- When a drone's arm swings out, this part drops behind a tooth and holds the arm open. It must roll off the tooth easily when a hand lever lifts it.
- Datum: axis of a 3 mm steel dowel, fixed in the lever's two flanges, which are 20 mm apart.
- Tooth: aluminium, 15 mm wide, centred between the flanges; its face is 3.15 mm from the dowel's axis when locked.
- Force from the tooth: 98 N from the motor's torque plus about 100 N of preload, so about 200 N.
- Rain, dust and spray residue; no lubrication can be relied on.
- Quantity: 600 a year.

With the tooth's face 3.15 mm from the axis, a 6 mm roller drops in with 0.15 mm to spare, and the preload then closes that gap.

The bore is 3.05 mm, 0.05 mm over the dowel, so it turns freely without grease. That leaves a wall of almost 1.5 mm. At 19 mm long it has 0.5 mm of play at each flange and stands about 2 mm past the tooth on either side, so the tooth never bears on a roller edge. The same length spreads the load on the dowel: 200 / (3 × 19) = 3.5 MPa.

Stainless 303 resists the wet and turns cleanly. The roller is turned, reamed and parted off in one chucking, then passivated. Chamfers of 0.3 mm on the outer edges keep burrs off the flanges.

CAD program (FreeCAD, mm):

```python
"""Lock roller."""

import FreeCAD as App
import Part
from FreeCAD import Vector

RUNNING = 0.05
ROLLER_D = 6
ROLLER_L = 19
ROLLER_PIN = 3

O = Vector(0, 0, 0)
outside = ROLLER_D
bore = ROLLER_PIN + RUNNING
length = ROLLER_L
lead = 0.3

part = Part.makeCylinder(outside / 2, length, O)
part = part.makeChamfer(lead, [e for e in part.Edges if isinstance(e.Curve, Part.Circle)])
part = part.cut(Part.makeCylinder(bore / 2, length, O))

result = part
Part.show(result)
```
